We need a removable cover for the terminal box on a motor, sealed to IP65 and opened only when the power connector is serviced. Take the joint plane as datum; on the motor it leans at 45°.

The box's rim there is a long octagon, about 45 mm wide and 64 mm long, with a wall about 4 mm thick. On the cross line through its middle, two M3 threads, 7.5 mm deep, lie 8.5 mm to each side, in bosses 8.5 mm wide that end flush with the rim. Four stiff leads, 3.6 mm thick, make a loop that rises out of the box between those threads, at most two abreast and one alone at the top, and need most of the height you can give them. Stay within 30 mm of the joint. Coolant spray can stand on the cover. It must earth through the joint. 3,000 a year.

A faceted hollow shell with bosses and wells is a natural die-casting, so the cap is A380 with 2.5 mm walls, 24 mm high. Only the joint is milled, and it stays bare, so it earths the cap.

A groove 1.15 mm deep follows the octagon for a 1.5 mm O-ring, and the joint closes metal on metal. The rim is widened inward to carry the groove.

The two screws stand inside the seal, so each needs its own. A 0.75 mm recess round each hole takes a 1 mm O-ring, which keeps out coolant standing in the screw's well. The heads sit 13.5 mm above the joint, so M3 x 20 screws reach 6.5 mm into the box.

The bosses are 8 mm across at the joint and leave 9 mm between them there. Their draft narrows this to 6.7 mm under the roof, so two leads pass abreast up to 16 mm above the joint, and the top one passes alone. Ribs tie them to the side walls and not to each other, which keeps the loop's way free.

CAD program (FreeCAD, mm):

```python
"""Box cap."""

import FreeCAD as App
import Part
from FreeCAD import Vector
from math import cos, radians, sin, sqrt, tan

STOCK = 0.6                      # on cast faces that are machined
DRAFT, POCKET_DRAFT = 2, 3
FACE_GLAND_DEPTH = 1.15
FACE_GLAND_W = 2
CLEARANCE = {2.5: 2.9, 3: 3.4, 4: 4.5, 5: 5.5, 6: 6.6}
CAP_GLAND_INSET = 2.7
GLAND_CORNER_R = 8
COLUMN_HALF = 23.2
COLUMN_FLAT = 11.2
ELBOW_ANGLE = 45
CAP_HALF, CAP_FLAT, CAP_BAND, CAP_LEDGE, CAP_LIP, CAP_WALL = 23.2, 13, 9, 3.5, 1.5, 2.5
BOX_BLEND_R = 1.2                                          # on the cap's outer edges
CAP_RISE, CAP_MOUTH_INSET = 0.8, 5                         # its facets stand so far over the joint, and its rim is wide enough for the groove
CAP_SCREW_X = 8.5
CAP_M = 3
CAP_SEAT = 13.5
CAP_BOSS_R = 4
CAP_WELL_D = 6.2
SCREW_GLAND_D = 6
SCREW_GLAND_DEPTH = 0.75


def lean(depth, draft=DRAFT):
    return depth * tan(radians(draft))


CAP_HOLES = [(CAP_SCREW_X, 0), (-CAP_SCREW_X, 0)]


def outline(points):
    """A face through points."""
    return Part.Face(Part.makePolygon(points + points[:1]))


def outward(start, end):
    """The outward normal of one side of a counterclockwise outline in XY."""
    along = end - start
    return Vector(along.y, -along.x, 0).normalize()


def trimmed(shape, origin, normal):
    """The shape without what lies beyond a plane."""
    beyond = Part.makeBox(200, 200, 100, Vector(-100, -100, 0))
    beyond.Placement = App.Placement(origin, App.Rotation(Vector(0, 0, 1), normal))
    return shape.cut(beyond)


def octagon(half, flat, stretch=1):
    return [(x, y * stretch) for x, y in ((half, flat), (flat, half), (-flat, half), (-half, flat), (-half, -flat), (-flat, -half), (flat, -half), (half, -flat))]


def column(inset):
    """Sizes of the box's octagon, taken in all round."""
    return COLUMN_HALF - inset, COLUMN_FLAT - inset * tan(radians(22.5))


def gland_line(inset, stretch=1):
    """The middle of an O-ring groove that follows the box's wall, before its corners are rounded."""
    return [Vector(x, y, 0) for x, y in octagon(*column(inset), stretch)]


def gland_face(line, out):
    """The face within that line, with rounded corners, grown by out all round."""
    radius = GLAND_CORNER_R + out
    corners = []
    for i, point in enumerate(line):
        before = outward(line[i - 1], point)
        after = outward(point, line[(i + 1) % len(line)])
        centre = point - (before + after) * (GLAND_CORNER_R / (1 + before.dot(after)))
        middle = (before + after).normalize()
        corners.append((centre + before * radius, centre + middle * radius, centre + after * radius))
    edges = []
    for i, (start, middle, end) in enumerate(corners):
        edges.append(Part.LineSegment(corners[i - 1][2], start).toShape())
        edges.append(Part.Arc(start, middle, end).toShape())
    return Part.Face(Part.Wire(edges))


def gland_along(line):
    """That groove, from z = 0 upward."""
    up = Vector(0, 0, FACE_GLAND_DEPTH)
    outer = gland_face(line, FACE_GLAND_W / 2).extrude(up)
    inner = gland_face(line, -FACE_GLAND_W / 2).extrude(up)
    return outer.cut(inner)


SEAM_STRETCH = 1 / cos(radians(ELBOW_ANGLE))
CAP_GLAND = gland_line(CAP_GLAND_INSET, SEAM_STRETCH)


def cap_facets(inset):
    """The planes that bound the cap, with outward normals: the top, parallel to the joint, a 45 degree slope at each end, and their four chamfers."""
    half, s, middle = CAP_HALF - inset, sin(radians(ELBOW_ANGLE)), Vector(0, 0, CAP_RISE)
    planes = [(Vector(0, 0, CAP_RISE + half), Vector(0, 0, 1))]
    for way in (1, -1):
        flat = Vector(0, way * s, s)
        planes.append((middle + flat * half, flat))
        for side in (1, -1):
            edge = (flat + Vector(side, 0, 0)).normalize()
            planes.append((middle + edge * ((CAP_HALF + CAP_FLAT) / sqrt(2) - inset), edge))
    return planes


def cap_roof(inset):
    """The cap seen along its joint: a band on each side, a ledge, and a roof that narrows to the top."""
    foot, ridge = CAP_HALF - CAP_LEDGE - 1.1 * inset, CAP_FLAT - 1.1 * inset
    side = [(CAP_HALF, -STOCK), *((x, CAP_RISE + z) for x, z in ((CAP_HALF, 0 if inset else CAP_BAND - 1.5), (foot, CAP_BAND), (ridge, CAP_HALF)))]
    points = side + [(-x, z) for x, z in side[::-1]]
    return outline([Vector(x, -2 * CAP_HALF, z) for x, z in points])


CAP_RIM = [(x, y - (CAP_LIP if y > 0 else -CAP_LIP)) for x, y in octagon(CAP_HALF, CAP_FLAT, SEAM_STRETCH)]
CAP_MOUTH = octagon(*column(CAP_MOUTH_INSET), SEAM_STRETCH)
CAP_H = CAP_RISE + CAP_HALF


def faceted(points, inset):
    body = Part.makeBox(100, 100, CAP_H + 2, Vector(-50, -50, -STOCK))
    corners = [Vector(x, y, -STOCK) for x, y in points]
    for i, corner in enumerate(corners):
        normal = outward(corners[i - 1], corner) * cos(radians(DRAFT)) + Vector(0, 0, sin(radians(DRAFT)))
        body = trimmed(body, corner, normal)
    for origin, normal in cap_facets(inset):
        body = trimmed(body, origin, normal)
    roof = cap_roof(inset).extrude(Vector(0, 4 * CAP_HALF, 0))
    return body.common(roof).removeSplitter().Solids[0]


def cap_casting():
    cap = faceted(CAP_RIM, 0)
    cap = cap.makeFillet(BOX_BLEND_R, [edge for edge in cap.Edges if edge.CenterOfMass.z > 0])

    hollow = faceted(CAP_MOUTH, CAP_WALL)
    # Two screw bosses, each tied to its wall by a rib; the leads' loop passes between them
    for x, y in CAP_HOLES:
        hollow = hollow.cut(Part.makeCone(CAP_BOSS_R, CAP_BOSS_R + lean(CAP_H, POCKET_DRAFT), CAP_H, Vector(x, y, -STOCK)))
    rib = [(-1.75, -STOCK), (1.75, -STOCK), (1.75 + lean(CAP_H), CAP_H), (-1.75 - lean(CAP_H), CAP_H)]
    for way in (1, -1):
        profile = outline([Vector(way * CAP_SCREW_X, y, z) for y, z in rib])
        hollow = hollow.cut(profile.extrude(Vector(way * CAP_HALF, 0, 0)))
    cap = cap.cut(hollow)

    for x, y in CAP_HOLES:
        cap = cap.cut(Part.makeCone(CAP_WELL_D / 2, CAP_WELL_D / 2 + lean(CAP_H), CAP_H, Vector(x, y, CAP_SEAT)))
    return cap


cap = trimmed(cap_casting(), Vector(0, 0, 0), Vector(0, 0, -1))
cap = cap.cut(gland_along(CAP_GLAND))
for x, y in CAP_HOLES:
    cap = cap.cut(Part.makeCylinder(CLEARANCE[CAP_M] / 2, CAP_H + 2, Vector(x, y, -1)))
    cap = cap.cut(Part.makeCylinder(SCREW_GLAND_D / 2, 2 * SCREW_GLAND_DEPTH, Vector(x, y, -SCREW_GLAND_DEPTH)))

result = cap.removeSplitter()
Part.show(result)
```
